- Cutting blade of a robotic mower, renewed by the owner. Six per mower, so 60,000 a year before spares.
- It swings freely on a shoulder screw: shoulder 6 mm across and 1.2 mm long, head 10.5 mm.
- The pivot runs on a radius of 83 mm at 3000 rpm. The tip must reach a radius of 110 mm.
- The disc that carries it ends at a radius of 94 mm.
- It must be able to swing right round when it hits something. Nothing may reach more than 31 mm from the pivot.
- Wet grass, soil, twigs and the odd stone.
- A lost blade must carry little energy.

Low energy means low mass, so the blade is a thin strip of 35 x 18 x 0.76 mm. It weighs about 3.1 g. At speed it pulls on its screw with 0.0031 x 314² x 0.093 = 28 N, which is little for the steel round the hole.

The hole is 6.3 mm and lies 8 mm from the heel, which puts the tip 27 mm out. The far corners reach 28.5 mm, so the blade can turn right round. Its thickness leaves 0.44 mm of play under the screw's head, so it stays free with some dirt in the joint.

About 16 mm stands out past the disc and does the cutting. Both long edges are ground to 20°, so the owner can turn a worn blade over and use the second.

Stainless 420 hardens to 50 HRC and resists wet grass. Blanking from strip suits the number.

The part in CadQuery (millimetres):

```python
"""Blade."""

from math import radians, tan
import cadquery as cq

BLADE_LENGTH = 35
BLADE_WIDTH = 18
BLADE_T = 0.76
BLADE_HEEL = 8
BLADE_EYE = 6.3
BLADE_BEVEL = 20

half, bevel = BLADE_WIDTH / 2, BLADE_T / tan(radians(BLADE_BEVEL))

blade = (
    cq.Workplane("YZ")
    .workplane(offset=-BLADE_HEEL)
    .polyline([(-half, 0), (half, 0), (half - bevel, BLADE_T), (bevel - half, BLADE_T)])
    .close()
    .extrude(BLADE_LENGTH)
)
eye = cq.Workplane("XY").circle(BLADE_EYE / 2).extrude(BLADE_T, both=True)

result = blade.cut(eye)
```
